The user sets a pump's vacuum with this part, by finger and thumb, often in gloves. It turns a brass spindle through four turns, with up to 0.3 N·m.

Take the control panel's outer face as datum. With the valve shut, the spindle's knurled stem, 6 mm in diameter, stands from 8 to 16 mm above it and ends in a small chamfer. At 8 mm there is a shoulder 8 mm across. Opening the valve raises the spindle by 4 mm.

Round the spindle lies a hexagon nut, 24 mm across flats and 4 mm high, and a threaded neck of 16 mm ends at 5. The part must clear both, and hide the nut from the front. The rim of a gauge is 61 mm from the axis.

It is wiped with ethanol. Plan for 1,500 a year.

The nut measures 24 / cos 30° = 27.7 mm over its corners, so a 30 mm knob hides it. At that size 0.3 N·m takes 300 / 15 = 20 N at the rim, shared by finger and thumb.

The skirt begins 6 mm above the panel. That leaves 2 mm over the nut with the valve shut, and more as it opens.

A solid knob would sink and cool slowly. I mould it in ABS as a cap 19 mm high, with a 2.25 mm skirt, a 2.5 mm top and a hub in the middle. The skirt narrows to 28.5 mm at the top, and parts from the mould at its rim.

The hub starts 2 mm inside the skirt and meets the spindle's shoulder. Its bore narrows from 6.05 to 5.9 mm over the stem's 8 mm, so it grips harder as it goes on, and the knurl carries the torque. The shoulder sets how far it goes on.

The model, in CadQuery:

```python
"""Knob. z = 0 is the skirt's rim, which stands 6 mm above the panel's outer face with the valve shut."""

import cadquery as cq

KNOB_D = 30
KNOB_H = 19
KNOB_SHAFT = 6
KNOB_WALL = 2.5


def turned(points):
    """A closed outline of (diameter, z), revolved about z."""
    return (
        cq.Workplane("XZ")
        .polyline([(d / 2, z) for d, z in points])
        .close()
        .revolve(360, (0, 0), (0, 1))
    )


ceiling = KNOB_H - KNOB_WALL

body = (
    turned([(0, 0), (KNOB_D, 0), (KNOB_D - 1.5, KNOB_H), (0, KNOB_H)])
    .faces(">Z")
    .edges()
    .fillet(1.5)
)
cavity = (
    turned([(0, 0), (KNOB_D - 4.5, 0), (KNOB_D - 6, ceiling), (10.8, ceiling), (10.4, 2), (0, 2)])
    .faces(">Z")
    .edges()
    .fillet(KNOB_WALL / 2)
)
bore = (
    turned([(0, 2), (KNOB_SHAFT + 0.05, 2), (KNOB_SHAFT - 0.1, 10), (5.4, 10), (5.2, ceiling), (0, ceiling)])
    .faces(">Z")
    .edges()
    .fillet(KNOB_WALL / 2)
)

result = body.cut(cavity).cut(bore)
```
